Lower half of a shielded SFP28 cable plug, 200,000 a year. Tools open along z only. Datum, mm: x from cage stop to nose, z up from the underside.

- Cage: body 13.55×8.55, nose x 47.5, underside open 11.9 wide from x 37.1. Ports are 14.25 apart.
- Upper shell: seam z 4.5. Tongue 10.6 wide, z 6.25–7.05, to x 45.7. Spigots 2×1.4×1 at x -6.6, y ±5.15. Rivets Ø1.1 at x -3.8, y ±5.6.
- Card: 10×1, underside z 2.25, from x 19. R1 notches at (34.6, 5.3), (33.6, -5.3).
- Latch: 4.6 wide, x -2.6 to 5.1, on a Ø1 pin at x -1.5, z -0.2; 90 N.
- Release blades: y ±3.65–4.05, from z 0.85. Ø2.4 springs bear at x 7.5, z 2.15.
- Cable, axis z 4.5: Ø6.5 braid at x -5.6 to -3.4; Ø7.2 neck; flange 6.6×9 at x -8.3 to -6.8.
- Shielding collar: 0.07 strip to x 7.6; claws x 6.2–7.4, y ±2.24.

This shell locates everything, so I cast it in zinc, which fills 0.8 walls and shields, and plate it with nickel. Only the cross-pin hole is drilled.

The nose is two side walls joined by a bridge across the top. The tongue's pocket is cored from below through the connector opening, which avoids a slide. Behind the stop the body grows to a 13.9 wide block, leaving 0.35 to the next plug. It has 2.2 of floor round the pin.

Ledges carry the card at z 2.25. Round keys 0.05 smaller in radius than its notches are staggered, so it fits one way up. Each spring bears on two posts that straddle its blade, chamfered to lead the spring in.

The braid's seat is 5.95, squeezing it by 0.55. Saddles fill the space between the blades and leave only a slit for each. The flange drops into a pocket behind the rear wall, which takes the cable's pull. The collar lies in a 0.1 recess, its claws in two floor slots.

CAD program (FreeCAD, mm):

```python
"""Bottom shell."""

import math
import FreeCAD as App
import Part
from FreeCAD import Vector

WIDTH, HEIGHT, LENGTH = 13.55, 8.55, 47.5  # SFF-8432 body
OPENING_X, OPENING_W, OPENING_H = 37.1, 11.9, 5.7  # SFF-8432 opening for the host connector
SEAM = 4.5  # height of the parting and of the cable's axis
BLOCK_L, BLOCK_W, BLOCK_LOW = 9.5, 13.9, -1.4
TAPER_X, NOSE_W, NOSE_LOW, NOSE_HIGH = 41.5, 13.4, 0.6, 8.15
BRIDGE_X, BRIDGE_GAP = 44.7, 0.2
DRAFT_OUT, DRAFT_IN, DRAFT_BLOCK, EDGE_R, CORNER_R = 0.5, 1, 1.2, 0.4, 0.3
PLAY, FIT, RUN = 0.1, 0.15, 0.2  # each side of a register, at a single seat, each side of what moves
WALL = 0.8
RIB = 1.1
HOOK_L, HOOK_W, HOOK_Z = 1.0, 10.9, 7.2  # tongue under the nose bridge
CHANNEL_W, FLANGE_FLOOR = 8.5, -0.15  # slider channel, and the pocket for the boot's flange
CLAMP_X = (-5.6, -3.4)
SADDLE_W = 7.0
LEAD_W = 0.18
LEAD_H = 0.35
SPIGOT_X, SPIGOT_Y, SPIGOT_W, SPIGOT_H = (-7.6, -5.6), 5.15, 1.4, 1.0  # take the cable's pull off the rivets
RIVET_X = -3.8
RIVET_Y = 5.6
RIVET_HOLE = 1.2
NOTCH_L, NOTCH_H = 2.2, 0.55
PIN_X, PIN_Z, PIN_HOLE = -1.5, -0.2, 1.0
TOOTH_X = 2.5
TOOTH_L = 2.6
ARM_W = 4.6
ARM_END = TOOTH_X + TOOTH_L
HUB_R = 1.1
SLIDER_T = 0.4
BLADE_Y = 3.65
SPRING_X = (7.5, 15.2)
SPRING_SEAT_W = 0.85
SPRING_SEAT_TOP = 3.8
SEAT_DEPTH = 0.1
COLLAR_END = 7.4
SEAT_END = 7.8
FINGER_SLOT = 0.25
UNDER_ROW, UNDER_Y = (2, 1.9, 0.475, 14, 20), 4.45  # each side of the latch
CLAW_X = (6.2, COLLAR_END)
CLAW_R = 0.3
CLAW_SLOT = 0.8
NECK_SEAT_D, WRAP_SEAT_D = 6.9, 5.95  # the shells squeeze the boot's neck by 0.3 and the wrapped braid by 0.55
CARD_Z = 2.25
CARD_T = 1.0
CARD_W = 10
LEDGE_Y = 4.3
LEDGE_X = ((20, 22.5), (32.5, OPENING_X))
CARD_PLAY = 0.05
CARD_GAP = 0.3  # between the card's copper and the shield walls
KEY_R, KEYS = 1.0, ((34.6, 5.3), (33.6, -5.3))  # staggered, so that the card fits one way up
BOTH = (1, -1)
LEAN = math.tan(math.radians(DRAFT_OUT))
INNER_W = WIDTH - 2 * WALL
CARD_TOP = CARD_Z + CARD_T
RIVETS = [(RIVET_X, side * RIVET_Y) for side in BOTH]
SPRING_Y = BLADE_Y + SLIDER_T / 2
SEAT_W = WIDTH - 2 * SEAT_DEPTH
FOOT_Y = UNDER_Y - (UNDER_ROW[0] * UNDER_ROW[1] - FINGER_SLOT) / 2
CLAW_Y = FOOT_Y - PLAY - CLAW_R
RIVET_SEAT = BLOCK_LOW + NOTCH_H


def prism(xs, width, z0, z1, draft=0, y=0):
    """A rectangle from xs[0] to xs[1], extruded from z0 up or down to z1, and narrowing by its draft."""
    height = abs(z1 - z0)
    inset = height * math.tan(math.radians(draft))
    a, b = (xs[1] - xs[0]) / 2, width / 2
    body = Part.makeWedge(-a, 0, -b, inset - b, inset - a, a, height, b, b - inset, a - inset)
    body = body.rotated(Vector(0, 0, 0), Vector(1, 0, 0), 90 if z1 > z0 else -90)
    return body.translated(Vector(sum(xs) / 2, y, z0))


def room(xs, width, z):
    """A drafted pocket from the seam to z, round in its corners."""
    body = prism(xs, width, SEAM, z, DRAFT_IN)
    return body.makeFillet(CORNER_R, [e for e in body.Edges if e.BoundBox.ZMin < SEAM - 0.1])


def across(points, width=2 * WIDTH):
    """A side outline of (x, z), extruded across the plug."""
    outline = [Vector(x, -width / 2, z) for x, z in points]
    return Part.Face(Part.makePolygon(outline + outline[:1])).extrude(Vector(0, width, 0))


def barrel(xs, d):
    """A cylinder on the cable's axis."""
    return Part.makeCylinder(d / 2, xs[1] - xs[0], Vector(xs[0], 0, SEAM), Vector(1, 0, 0))


def braid_seat():
    """The clamp's round seat, chamfered at the seam so that its edges do not cut the foil."""
    r = WRAP_SEAT_D / 2
    xs = (CLAMP_X[0] - PLAY, CLAMP_X[1] + PLAY)
    lead = [
        Vector(xs[0], side * y, SEAM + side * z)
        for side in BOTH
        for y, z in ((r - LEAD_W, -2 * LEAD_H), (r + LEAD_W, 0), (r - LEAD_W, 2 * LEAD_H))
    ]
    chamfers = Part.Face(Part.makePolygon(lead + lead[:1])).extrude(Vector(xs[1] - xs[0], 0, 0))
    return barrel(xs, WRAP_SEAT_D).fuse(chamfers)


def round_off(point, before, after, r):
    """Start, middle and end of the arc that rounds the corner at point."""
    a = (before - point).normalize()
    b = (after - point).normalize()
    half = a.getAngle(b) / 2
    reach = r / math.tan(half)
    middle = point + (a + b).normalize() * (r / math.sin(half) - r)
    return [point + a * reach, middle, point + b * reach]


def section(x, width, low, high):
    """The plug's outline, with draft both ways from the seam."""
    half = [(width / 2 - LEAN * abs(z - SEAM), z) for z in (low, SEAM, high)]
    points = [Vector(x, y, z) for y, z in half + [(-y, z) for y, z in half[::-1]]]
    corners = []
    for i, point in enumerate(points):
        if i in (1, 4):  # at the seam
            corners.append([point])
        else:
            corners.append(round_off(point, points[i - 1], points[(i + 1) % 6], EDGE_R))
    edges = []
    for corner, following in zip(corners, corners[1:] + corners[:1]):
        if len(corner) == 3:
            edges.append(Part.Arc(*corner).toShape())
        edges.append(Part.LineSegment(corner[-1], following[0]).toShape())
    return Part.Wire(edges)


def rear_block():
    """The rear block below the seam, drafted, with round corners and a round lower edge."""
    foot = EDGE_R - (SEAM - BLOCK_LOW) * math.tan(math.radians(DRAFT_BLOCK))
    bottom, top, rim = Vector(0, 0, BLOCK_LOW), Vector(0, 0, SEAM), Vector(EDGE_R, 0, SEAM)
    # The draft leaves the corners just too tight for the lower round, so its arc ends on their axis
    start, middle, _ = round_off(Vector(foot, 0, BLOCK_LOW), rim, bottom, CORNER_R)
    profile = Part.Face(
        Part.Wire([Part.makePolygon([bottom, top, rim, start]), Part.Arc(start, middle, bottom).toShape()])
    )

    length, width = BLOCK_L - 2 * EDGE_R, BLOCK_W - 2 * EDGE_R
    x0, x1, y = EDGE_R - BLOCK_L, -EDGE_R, width / 2
    core = Part.makeBox(length, width, SEAM - BLOCK_LOW, Vector(x0, -y, BLOCK_LOW))
    pieces = []
    for angle, corner, run in (
        (0, Vector(x1, -y, 0), Vector(0, width, 0)),
        (90, Vector(x1, y, 0), Vector(-length, 0, 0)),
        (180, Vector(x0, y, 0), Vector(0, -width, 0)),
        (270, Vector(x0, -y, 0), Vector(length, 0, 0)),
    ):
        rib = profile.rotated(Vector(0, 0, 0), Vector(0, 0, 1), angle).translated(corner)
        pieces += [rib.extrude(run), rib.revolve(corner, Vector(0, 0, -1), 90)]
    return core.multiFuse(pieces).removeSplitter()


def plug_outside():
    """The outside as one solid: rear block, collar seat, body and tapered nose."""
    seat = Part.Face(section(-1, SEAT_W, SEAT_DEPTH, HEIGHT - SEAT_DEPTH)).extrude(Vector(SEAT_END + 1, 0, 0))
    body = Part.Face(section(SEAT_END, WIDTH, 0, HEIGHT)).extrude(Vector(TAPER_X - SEAT_END, 0, 0))
    nose = Part.makeLoft(
        [section(TAPER_X, WIDTH, 0, HEIGHT), section(LENGTH, NOSE_W, NOSE_LOW, NOSE_HIGH)], True, True
    )
    return (
        rear_block()
        .fuse(seat)
        .fuse(body)
        .fuse(nose)
        .cut(across([(LENGTH, SEAM), (LENGTH - 5 * LEAN, SEAM + 5), (LENGTH + 1, SEAM), (LENGTH - 5 * LEAN, SEAM - 5)]))
        .cut(across([(LENGTH, NOSE_HIGH - CORNER_R), (LENGTH, HEIGHT), (LENGTH - CORNER_R - HEIGHT + NOSE_HIGH, HEIGHT)]))
    )


shell = plug_outside().cut(
    across([(-20, SEAM), (BRIDGE_X, SEAM), (BRIDGE_X + 8 * LEAN, SEAM + 8), (-20, SEAM + 8)])
)

# Room for the card, and the opening under the nose bridge
shell = (
    shell.cut(room((0, OPENING_X - RIB), INNER_W, WALL))
    .cut(prism((OPENING_X - 2 * RIB, OPENING_X + 1), INNER_W, SEAM, CARD_Z - CARD_GAP, DRAFT_IN))
    .cut(prism((OPENING_X, LENGTH + 1), OPENING_W + 0.2, 0, OPENING_H, DRAFT_IN))
    .cut(prism((BRIDGE_X - 1, BRIDGE_X + HOOK_L + BRIDGE_GAP), HOOK_W, OPENING_H, HOOK_Z))
)

# Ledges under the card, the guides beside its rear end and the keys in its notches
for side in BOTH:
    for xs in LEDGE_X:
        shell = shell.fuse(prism(xs, 2, WALL, CARD_Z, DRAFT_IN, y=side * (LEDGE_Y + 1)))
    shell = shell.fuse(
        prism((LEDGE_X[0][0] + PLAY, LEDGE_X[0][1] - PLAY), RIB, CARD_Z, CARD_TOP - PLAY, 5, y=side * (CARD_W / 2 + CARD_PLAY + RIB / 2))
    )
key_r, key_h = KEY_R - CARD_PLAY, CARD_T - PLAY
for x, y in KEYS:
    shell = shell.fuse(
        Part.makeCone(key_r, key_r - key_h * math.tan(math.radians(5)), key_h, Vector(x, y, CARD_Z))
    )

# Slider channel. The saddles for the boot's neck and the braid fill it but for a slit at each blade
shell = (
    shell.cut(prism((-BLOCK_L - 1, 1), CHANNEL_W + 0.12, SEAM, WALL, DRAFT_IN))
    .cut(prism((-BLOCK_L + RIB, CLAMP_X[0]), SADDLE_W, WALL, FLANGE_FLOOR, DRAFT_IN))
    .fuse(prism((-BLOCK_L + PLAY, -BLOCK_L + RIB), SADDLE_W, WALL, SEAM - 2, DRAFT_IN))
    .cut(barrel((-BLOCK_L, -BLOCK_L + RIB + PLAY), NECK_SEAT_D))
    .fuse(prism(CLAMP_X, SADDLE_W, WALL, SEAM, DRAFT_IN))
    .cut(braid_seat())
)

# Spring seats: a post on each side of each blade, with a lead-in for the spring
for side in BOTH:
    for y, width in ((SADDLE_W / 2, -SPRING_SEAT_W), (2 * SPRING_Y - SADDLE_W / 2, 2)):
        post = prism((SPRING_X[0] - RIB, SPRING_X[0]), abs(width), WALL, SPRING_SEAT_TOP, DRAFT_IN, y=side * (y + width / 2))
        lead_in = [
            e for e in post.Edges
            if e.BoundBox.ZMin > SPRING_SEAT_TOP - 0.01 and e.BoundBox.XMin > SPRING_X[0] - RIB / 2
        ]
        shell = shell.fuse(post.makeChamfer(EDGE_R, lead_in))

# Sockets for the spigots, slots for the collar's claws, latch window, rivet seats and pin hole
for side in BOTH:
    shell = shell.cut(
        prism((SPIGOT_X[0] - PLAY, SPIGOT_X[1] + PLAY), 2 * SPIGOT_W, SEAM, SEAM - SPIGOT_H - FIT, DRAFT_IN, y=side * (SPIGOT_Y - SPIGOT_W / 2 + PLAY))
    ).cut(
        prism((CLAW_X[0] - RUN, CLAW_X[1] + RUN), CLAW_SLOT, 0, WALL, DRAFT_IN, y=side * (CLAW_Y + RUN - CLAW_SLOT / 2))
    )
shell = shell.cut(
    prism((PIN_X - HUB_R - RUN, ARM_END + RUN + PLAY / 2), ARM_W + 2 * RUN + PLAY, BLOCK_LOW, WALL, DRAFT_IN)
)
# The rivet holes narrow from the seam to their seats
depth = SEAM - RIVET_SEAT
wide = RIVET_HOLE / 2 + depth * math.tan(math.radians(DRAFT_IN))
for x, y in RIVETS:
    shell = shell.cut(
        prism((x - NOTCH_L / 2, x + NOTCH_L / 2), 2 * NOTCH_L, BLOCK_LOW, RIVET_SEAT, 3, y=y + math.copysign(NOTCH_L / 2, y))
    ).cut(Part.makeCone(RIVET_HOLE / 2, wide, depth, Vector(x, y, RIVET_SEAT)))
shell = shell.cut(
    Part.makeCylinder(PIN_HOLE / 2, BLOCK_W, Vector(PIN_X, -BLOCK_W / 2, PIN_Z), Vector(0, 1, 0))
)

result = shell.removeSplitter()
Part.show(result)
```
